The remote of a toy drone has four round push buttons on its face, each over a tactile switch on a board far below. Design the button; 200,000 are needed a year.

Datum: the face's outer surface, at the centre of the hole.
- The hole is 10.8 mm across, in a face 1.4 mm thick.
- The switch's plunger is 3.4 mm across and centred under the hole. Its top is 12.4 mm below the datum, and it travels 0.3 mm.
- The button rests on the plunger, with 0.3 mm of free movement outward.
- It is dropped in from behind before the case is closed, and must stay in when the remote is shaken.
- A thumb should feel it without looking, and it must not rub in the hole.

The plunger lies 11 mm behind the face, so most of this part is reach. A solid button of that length would sink and cool slowly. Instead it is a hollow cap with a skin of 1.4 mm, and a slim cross of two 0.9 mm ribs, 3.2 mm wide, that runs down to the plunger. The cross is narrower than the plunger's 3.4 mm and bears squarely on it.

The cap is about 10.4 mm across where it enters the hole, which leaves 0.2 mm all round. It stands 1.8 mm proud with a 0.9 mm rounded edge for the thumb, so it is still 1.5 mm proud when pressed.

A flange 12.4 mm across, behind the face, keeps it in. Its top lies 0.3 mm below the face's inner side, which gives the free movement asked for. The piece is injection moulded in ABS with draft both ways from the flange, where the mould parts out of sight.

The part in build123d (millimetres):

```python
"""Key. Its z = 0 is the remote's back, and +z points out of the face, whose outer surface (the datum) lies at z = FACE."""

import math
from build123d import *

DRAFT = 0.7
KEY_PLAY = 0.3
CASE_WALL = 1.4
FACE = 32.5
KEY = 10.4
KEY_TOP = FACE + 1.8
SWITCH = (6, 6, 3.6, 3.4)
SWITCH_STANDS = 1.4
RADIO_Z = 14.1
RADIO_THICK = 1
RADIO_TOP = RADIO_Z + RADIO_THICK
CUT = Mode.SUBTRACT


def tan(degrees):
    return math.tan(math.radians(degrees))


def peg(d, root, tip, draft=DRAFT, mode=Mode.ADD):
    """A boss or hole along z: d across at its tip, wider toward its root."""
    radii = (d / 2 + abs(tip - root) * tan(draft), d / 2)[:: 1 if tip > root else -1]
    with Locations((0, 0, (root + tip) / 2)):
        if draft:
            Cone(*radii, abs(tip - root), mode=mode)
        else:
            Cylinder(d / 2, abs(tip - root), mode=mode)


def block(length, width, root, tip, corner=0, edge=0, draft=DRAFT, mode=Mode.ADD):
    """A rib, pad or pocket along z: length by width at its tip, wider toward its root; edge rounds the tip."""
    grow = abs(tip - root) * tan(draft)
    with BuildPart() as pad:
        with BuildSketch(Plane((0, 0, root), x_dir=(1, 0, 0), z_dir=(0, 0, tip - root))):
            if corner:
                RectangleRounded(length + 2 * grow, width + 2 * grow, corner + grow)
            else:
                Rectangle(length + 2 * grow, width + 2 * grow)
        extrude(amount=abs(tip - root), taper=draft)
        if edge:
            fillet(pad.edges().group_by(Axis.Z)[-1 if tip > root else 0], edge)
    add(pad.part, mode=mode)


under = FACE - CASE_WALL - KEY_PLAY
with BuildPart() as key:
    peg(KEY - 0.15, under, KEY_TOP, 1.2)
    fillet(key.edges().group_by(Axis.Z)[-1], 0.9)
    peg(KEY + 2, under, under - 1.1, 0)
    peg(KEY - 3, under - 1.1, KEY_TOP - 1.4, 1.2, CUT)
    with PolarLocations(0, 2, angular_range=180):
        block(3.2, 0.9, KEY_TOP - 1, RADIO_TOP + SWITCH[2] + SWITCH_STANDS, draft=0.5)

result = key.part
```
